When a wall bed is folded up, its mattress stands on end. Two of these parts at the head end carry it, and two more keep it in place at the foot: four per bed, 4,000 a year.

Each stands on an end rail, a steel tube 50 mm high and 25 wide with 2 mm walls. Heights are from the rail's underside. The mattress lies between heights 59 and 259, and its end is 6 mm from the rail's middle plane. It is soft, 1,400 mm wide, and covered in fabric that must not snag. The part should stay below the mattress's top, so that nobody feels it in bed.

Mattress and bedding weigh up to 30 kg, so one part holds about 150 N.

A bent tube hoop gives the fabric a smooth, broad edge with no open ends. I use 12 x 1.5 mm steel tube, S355, which just touches the mattress when it stands on the rail's middle plane. The hoop is 300 mm wide between centres, with two equal bends of 24 mm radius, twice the tube's diameter.

Its top reaches height 187, so it backs 128 of the mattress's 200 mm and stays 72 below the sleeping surface.

If the whole 150 N acted at the top, 131 mm above the rail, each leg would carry 9.8 N·m, or about 85 MPa. The legs run down through the rail to its lower wall, so each can be welded at both walls. The hoop is then powder coated with the rail.

The model, in FreeCAD:

```python
"""Mattress guard. z = 0 is the legs' lower end, halfway through the rail's lower wall and 1 mm above its underside."""

import math

import FreeCAD as App
import Part
from FreeCAD import Vector

GUARD_D = 12
GUARD_WALL = 1.5
GUARD_W = 300
GUARD_H = 180
GUARD_R = 24

x = GUARD_W / 2
bend_x = x - GUARD_R
bend_z = GUARD_H - GUARD_R
mid = GUARD_R * math.sqrt(0.5)

start = Vector(-x, 0, 0)
p1 = Vector(-x, 0, bend_z)
p2 = Vector(-bend_x, 0, GUARD_H)
p3 = Vector(bend_x, 0, GUARD_H)
p4 = Vector(x, 0, bend_z)
end = Vector(x, 0, 0)

path = Part.Wire([
    Part.LineSegment(start, p1).toShape(),
    Part.Arc(p1, Vector(-bend_x - mid, 0, bend_z + mid), p2).toShape(),
    Part.LineSegment(p2, p3).toShape(),
    Part.Arc(p3, Vector(bend_x + mid, 0, bend_z + mid), p4).toShape(),
    Part.LineSegment(p4, end).toShape(),
])


def sweep_circle(radius):
    profile = Part.Wire([Part.makeCircle(radius, start)])
    return path.makePipeShell([profile], True, False)


tube = sweep_circle(GUARD_D / 2).cut(sweep_circle(GUARD_D / 2 - GUARD_WALL))

result = tube
Part.show(result)
```
